Behind the battery of a racing quadcopter, one part has to carry the pack's socket, a satellite module and the video antenna, and survive tumbling on grass; 3,000 are made a year. From the craft's centre, posts of 5 mm diameter and 23 mm height stand at x ±13, y 59 between a floor that runs back to y 77 and a roof that ends at y 64. The XT60 panel plug faces up: its body is 15.6 x 8.1 mm, its flange 27 x 8.1 x 3 mm, with M2.5 screws 20.5 mm apart, and two 4.2 mm leads reach it from the bay in front. The module is 15 x 15 x 5 mm and must see the sky. The antenna's SMA jack needs a 6.5 mm hole and has an 8 mm hexagon behind it; the antenna leans back 45°, weighs 7 g and is flown at up to 8 g.

The antenna sticks out furthest and will be hit, so its support should bend and spring back. That decides for TPU, moulded in one piece.

Two sleeves, bored 5.1 mm at the top and slightly wider at the foot, slide over the posts and are trapped between floor and roof, so no screws are needed. A 2 mm bulkhead joins them. It has a gate for the leads, 19 mm wide at the top, and rises past the roof as a lip behind the pack.

Soft material needs depth, so the boom behind has deep side walls, 1.8 mm thick. A 3 mm hood takes the plug from below: when the pilot pulls the pack's lead off, the flange bears on the hood and not on the screws. Next comes an open tray for the module, then a 4 mm ear at 45° for the jack. Four flats, about 4.1 mm from the jack's axis, keep its hexagon from turning. The antenna pulls with only 0.007 x 9.81 x 8 = 0.55 N.

The model, in CadQuery:

```python
"""Tail holder. Sleeves on the rear standoffs, a bulkhead, and a boom with deep side walls: a hood for the pack plug, a tray for the satellite module and the antenna's ear.
X and Y count from the craft's centre, Z from the ground: the floor under the sleeves lies at Z 13.5."""

import math
import cadquery as cq

SIDES = (1, -1)
M2_5_HOLE = 2.7
DRAFT, SHUT_OFF = 1, 4  # an edge at which cavity and core shut on each other leans further than a wall
PLATE_T = 3
TOP_T = 2
ARM_T = 5.5
ARM_Z = 5
BAY_H = 23
MIDDLE_Z = ARM_Z + ARM_T
DECK_Z = MIDDLE_Z + PLATE_T
TOP_Z = DECK_Z + BAY_H
ROOF_Z = TOP_Z + TOP_T
TAIL_Y = 64
DECK_TAIL_Y = 77
REAR_POST = (13, 59)
TAIL_WALL_Y, TAIL_WALL, TAIL_TOP_Z = TAIL_Y + 0.4, 2, 43.5
SLEEVE_D, SLEEVE_BORE = 8.6, 5.1
HOOD_W, HOOD_END_Y, HOOD_Z, HOOD_T, BOOM_WALL = 31.8, 77.4, 39.5, 3, 1.8  # the hood over the pack plug, and the boom behind it
TRAY_W, TRAY_END_Y, TRAY_Z, TRAY_RIM_Z = 19.6, 95, 28.5, 34
ANTENNA_LEAN, EAR_Y, EAR_Z, EAR_T, EAR_R, JACK_POCKET_AF = 45, 103, 27.5, 4, 6.5, 8.1
SMA_HOLE = 6.5
SMA_NUT = 2
XT60_W = 15.6
XT60_H = 8.1
XT60_KEY = 2.6
XT60_FLANGE = (27, 3)
XT60_SCREWS = 20.5
PLUG_Y, PLUG_Z = 71, HOOD_Z - HOOD_T
LEAD_NOTCH_W = 19
LEAD_NOTCH_H = 19.5
GPS_W = 15
GPS_Y = 85.4


def about_y(half):
    """The corners of the +X half, and their mirror images."""
    return [*half, *((-x, y) for x, y in half[::-1] if x)]


def about_x(half):
    """The corners of the +Y half, and their mirror images."""
    return [*half, *((x, -y) for x, y in half[::-1] if y)]


def pair(x, y):
    return [(side * x, y) for side in SIDES]


def flared(section, z, height, lean):
    """A prism with sharp corners that widens from its section at z; section(grow) gives the corners."""
    grow = abs(height) * math.tan(math.radians(lean))
    return (
        cq.Workplane("XY", origin=(0, 0, z))
        .polyline(section(0)).close()
        .workplane(offset=height)
        .polyline(section(grow)).close()
        .loft(ruled=True)
    )


def cones(points, bottom_r, top_r):
    """Upright cones as high as the bay, on the deck."""
    cone = cq.Solid.makeCone(bottom_r, top_r, BAY_H)
    return cq.Workplane("XY", origin=(0, 0, DECK_Z)).pushPoints(points).eachpoint(lambda loc: cone.moved(loc), True)


LEAN_SIN, LEAN_COS = math.sin(math.radians(ANTENNA_LEAN)), math.cos(math.radians(ANTENNA_LEAN))
EAR = cq.Plane(origin=(0, EAR_Y, EAR_Z), xDir=(1, 0, 0), normal=(0, LEAN_SIN, LEAN_COS))


def on_ear(down, out=0):
    """A place (y, z) down the slope of the antenna's ear, and out from its face."""
    return EAR_Y + down * LEAN_COS + out * LEAN_SIN, EAR_Z - down * LEAN_SIN + out * LEAN_COS


TAIL_BACK_Y, TRAY_UNDER_Z, TRAY_FRONT_Y = TAIL_WALL_Y + TAIL_WALL, TRAY_Z - BOOM_WALL, GPS_Y - GPS_W / 2 - 0.2
BOOM_PLAN = [(HOOD_W / 2, TAIL_WALL_Y + 0.5), (HOOD_W / 2, HOOD_END_Y), (TRAY_W / 2, HOOD_END_Y + 7), (TRAY_W / 2, TRAY_END_Y), (EAR_R + 0.2, EAR_Y + EAR_R)]
BOOM_KEEL = [(DECK_TAIL_Y, DECK_Z), on_ear(EAR_R, -EAR_T - SMA_NUT), on_ear(EAR_R)]


def xt60_outline(grow=0):
    """The plug's keyed section: the chamfered end, toward -X, is minus."""
    x, y, key = XT60_W / 2 + grow, XT60_H / 2 + grow, XT60_KEY + 0.6 * grow
    corners = about_x([(x, y), (key - x, y), (-x, y - key)])
    return cq.Sketch().polygon([*corners, corners[0]]).vertices().fillet(0.5)


def tail_room():
    """The hollow under hood, tray and ear, with the four flats that keep the antenna's jack from turning."""
    (hood, _), _, (tray, bend), _, (ear, end) = BOOM_PLAN
    plan = [(hood, TAIL_BACK_Y - 0.2), (hood, HOOD_END_Y - 0.8), (tray, bend - 0.8), (tray, TRAY_END_Y - 0.2), (ear, end)]
    step, under = HOOD_END_Y - BOOM_WALL, -EAR_T - SMA_NUT
    roof = [(TAIL_WALL_Y, PLUG_Z), (step, PLUG_Z), (step + 0.2, TRAY_UNDER_Z), (on_ear(-EAR_R, under)[0] - 0.2, TRAY_UNDER_Z), on_ear(-EAR_R + 1.6, under), on_ear(EAR_R, under)]
    flat = JACK_POCKET_AF / 2
    side_view = (
        cq.Workplane("YZ")
        .polyline([*roof, (roof[-1][0], DECK_Z), (TAIL_WALL_Y, DECK_Z)]).close()
        .extrude(HOOD_W, both=True)
    )
    jack_pocket = (
        cq.Workplane(EAR).workplane(offset=under - 1)
        .polyline(about_y([(0, -flat / math.cos(math.pi / 6)), (flat, -flat * math.tan(math.pi / 6)), (flat + 0.2, EAR_R + 1)])).close()
        .extrude(SMA_NUT + 1)
    )
    return (
        cq.Workplane("XY", origin=(0, 0, DECK_Z))
        .polyline(about_y([(x - BOOM_WALL, y) for x, y in plan])).close()
        .extrude(BAY_H + 1, taper=DRAFT / 2)
        .intersect(side_view)
        .union(jack_pocket)
    )


def tail_openings():
    """The bulkhead's gate for the leads, the satellite lead's notch in the tray, and the bores of the sleeves."""

    def gate(grow):
        half, back = LEAD_NOTCH_W / 2, TAIL_BACK_Y + 0.6
        shift = grow * math.tan(math.pi / 8)
        return about_y([(half - 0.5 + shift, TAIL_Y - grow), (half + grow, TAIL_Y + 0.5 - shift), (half + grow, back + grow)])

    def notch(grow):
        half = GPS_W / 2 - 0.4 + grow
        return about_y([(half, HOOD_END_Y - BOOM_WALL - 0.5 - grow), (half, TRAY_FRONT_Y + 0.2 + grow)])

    return (
        flared(gate, DECK_Z + LEAD_NOTCH_H, -LEAD_NOTCH_H, SHUT_OFF)
        .union(flared(notch, TRAY_Z + 2.5, TRAY_UNDER_Z - TRAY_Z - 3.5, SHUT_OFF))
        .union(cones(pair(*REAR_POST), SLEEVE_BORE / 2 + BAY_H * math.tan(math.radians(DRAFT / 2)), SLEEVE_BORE / 2))
    )


def tray_plan(grow):
    half = GPS_Y - TRAY_FRONT_Y + grow
    return about_y([(half, TRAY_FRONT_Y - grow), (half, TRAY_END_Y + grow)])


slope = math.tan(math.radians(DRAFT / 2))
rise, back = TAIL_TOP_Z - DECK_Z, TAIL_BACK_Y
x, y = REAR_POST

# bulkhead
bulkhead_face = (
    cq.Workplane("XZ")
    .polyline(about_y([(x + 4.6, DECK_Z), (x + 4.3, ROOF_Z), (13.5, TAIL_TOP_Z - 2), (8.7, TAIL_TOP_Z)])).close()
    .extrude(-TRAY_END_Y)
)
holder = (
    cq.Workplane("YZ")
    .polyline([(TAIL_WALL_Y - rise * slope, DECK_Z), (back, DECK_Z), (back - rise * slope, TAIL_TOP_Z), (TAIL_WALL_Y, TAIL_TOP_Z)]).close()
    .extrude(20, both=True)
    .intersect(bulkhead_face)
)

# sleeves
webs = (
    cq.Workplane("XY", origin=(0, 0, DECK_Z))
    .pushPoints(pair(x + 1, TAIL_Y - 0.6))
    .rect(3, 4)
    .extrude(BAY_H, taper=DRAFT / 2)
)
holder = holder.union(cones(pair(x, y), SLEEVE_D / 2, SLEEVE_D / 2 - BAY_H * slope)).union(webs)

# boom
top = [on_ear(-EAR_R - 2), (TRAY_END_Y, TRAY_RIM_Z), (HOOD_END_Y + 1, TRAY_RIM_Z), (HOOD_END_Y - 0.3, HOOD_Z), (TAIL_WALL_Y, HOOD_Z)]
boom_plan = (
    cq.Workplane("XY", origin=(0, 0, DECK_Z))
    .polyline(about_y(BOOM_PLAN)).close()
    .extrude(rise, taper=DRAFT / 2)
)
# the hood's shoulders
shoulders = (
    cq.Workplane("XZ")
    .polyline(about_y([(HOOD_W / 2, DECK_Z), (HOOD_W / 2, PLUG_Z - 0.5), (XT60_FLANGE[0] / 2 - 0.5, HOOD_Z)])).close()
    .extrude(-2 * EAR_Y)
)
boom = (
    cq.Workplane("YZ")
    .polyline([(TAIL_WALL_Y, DECK_Z), *BOOM_KEEL, *top]).close()
    .extrude(HOOD_W, both=True)
    .intersect(boom_plan)
    .intersect(shoulders)
)

plug = cq.Workplane("XY", origin=(0, PLUG_Y, PLUG_Z)).placeSketch(xt60_outline(0.1)).extrude(HOOD_T)
plug_screws = (
    cq.Workplane("XY", origin=(0, PLUG_Y, PLUG_Z))
    .pushPoints(pair(XT60_SCREWS / 2, 0))
    .circle(M2_5_HOLE / 2)
    .extrude(HOOD_T)
)
antenna_hole = (
    cq.Workplane(EAR).workplane(offset=-EAR_T / 2)
    .circle(SMA_HOLE / 2)
    .extrude((EAR_T + 0.4) / 2, both=True)
)

holder = (
    holder.union(boom)
    .cut(tail_room())
    .cut(flared(tray_plan, TRAY_Z, rise, DRAFT))
    .cut(tail_openings())
    .cut(plug)
    .cut(plug_screws)
    .cut(antenna_hole)
)

result = holder
```
